Battery current enters a drone's controller through two upright socket contacts, 8.4 mm across and 12.5 mm apart, which this part holds, insulates and seals. The metal deck below is the datum: each contact's 5 mm lead leaves sideways with its axis 4 mm up, and the controller's flat lid comes down to 8 mm, with an 11 mm bore, 4.5 mm deep, round each contact. A wall stands 6.3 mm from the contacts' centres on the side away from the leads, and a 4 mm stud stands midway between the leads, 8.3 mm out. The leads carry 80 A, and 200 A for 3 s, at 70 V. The joint must keep out IPX6 jets from −20 to 50 °C and come apart by hand for service. Yearly need: 20,000.

Seal, insulation and strain relief can be one piece if it is soft, so I mould silicone round the contacts and the ends of their leads. It also bears the warmth of the contacts at 80 A.

The body is 12 mm wide and 8 mm high. It fills the space between deck and lid, which shuts it in without a fastener of its own. Beneath each contact 1.2 mm of silicone separates it from the metal deck.

Each contact has a nose 10.6 mm across with two ribs of 11.5 mm. In the lid's 11 mm bore each rib is squeezed by 0.25 mm all round, and the second backs up the first. The nose stops 0.3 mm short of the bore's end.

Tails 7.8 mm across at the root reach 15 mm from the contacts' axes and support the leads where they would bend. They leave 4.7 mm between them for the 4 mm stud.

The part in CadQuery (millimetres):

```python
"""Supply plug. The origin is where the first contact's axis meets its lead's, 4 mm above the deck; z points up to the lid, and the leads leave toward -X."""

import math
import cadquery as cq

LEAD_D = 5
DECK_Z = 57
LID_Z = 65
POST_Y = -38
POST_PITCH = 12.5
SUPPLY_YS = tuple(POST_Y + k * POST_PITCH for k in (3, 4))
NOSE_BORE = 11
NOSE_H = 4.5
CONTACT_D, CONTACT_BARREL, PLUG_BODY_D, PLUG_TAIL_D, PLUG_REACH, PLUG_RIB = 8.4, (5.6, 11), 12, 8, 15, 0.25
LEAD_Z = DECK_Z + PLUG_TAIL_D / 2


def tan(degrees):
    return math.tan(math.radians(degrees))


CONTACT_FOOT, CONTACT_TOP = 1.2 - PLUG_TAIL_D / 2, LID_Z + NOSE_H - 0.3 - LEAD_Z


def contact_outside():
    """A socket contact, its barrel and the end of its lead; the origin is where their axes meet."""
    barrel, reach = CONTACT_BARREL
    contact = cq.Workplane("XY", origin=(0, 0, CONTACT_FOOT)).circle(CONTACT_D / 2).extrude(CONTACT_TOP - CONTACT_FOOT)
    lead = (
        cq.Workplane("XY")
        .polyline([(0, 0), (0, barrel / 2 - 0.1), (-reach, barrel / 2 - 0.1), (-reach, LEAD_D / 2), (-PLUG_REACH, LEAD_D / 2), (-PLUG_REACH, 0)])
        .close()
        .revolve(360, (0, 0, 0), (1, 0, 0))
    )
    return contact.union(lead)


def plug_places(ways):
    return [(0, k * POST_PITCH, 0) for k in range(ways)]


def plug_outside(ways):
    """A bar with a nose for each contact, whose two ribs seal in the lid's bore, and a tail on each lead."""
    roof, nose, crest = LID_Z - LEAD_Z, NOSE_BORE / 2 - 0.2, NOSE_BORE / 2 + PLUG_RIB
    ribs = [corner for z in (roof + 1.6, roof + 3.1) for corner in ((nose, z - 0.6), (crest, z - 0.15), (crest, z + 0.15), (nose, z + 0.6))]
    plug = (
        cq.Workplane("XY", origin=(0, (ways - 1) * POST_PITCH / 2, DECK_Z - LEAD_Z))
        .slot2D((ways - 1) * POST_PITCH + PLUG_BODY_D, PLUG_BODY_D, 90)
        .extrude(LID_Z - DECK_Z)
    )
    ribbed_nose = (
        cq.Workplane("XZ")
        .polyline([(0, roof), (nose, roof), *ribs, (nose - 0.4, CONTACT_TOP), (0, CONTACT_TOP)])
        .close()
        .revolve(360, (0, 0, 0), (0, 1, 0))
    )
    tail_r = (PLUG_TAIL_D - 0.2) / 2
    tail = (
        cq.Workplane("XY")
        .polyline([(0, 0), (0, tail_r), (-PLUG_REACH, tail_r - PLUG_REACH * tan(1)), (-PLUG_REACH, 0)])
        .close()
        .revolve(360, (0, 0, 0), (1, 0, 0))
    )
    for place in plug_places(ways):
        plug = plug.union(ribbed_nose.translate(place)).union(tail.translate(place))
    return plug


ways = len(SUPPLY_YS)

body = plug_outside(ways)
for place in plug_places(ways):
    body = body.cut(contact_outside().translate(place))

result = body
```
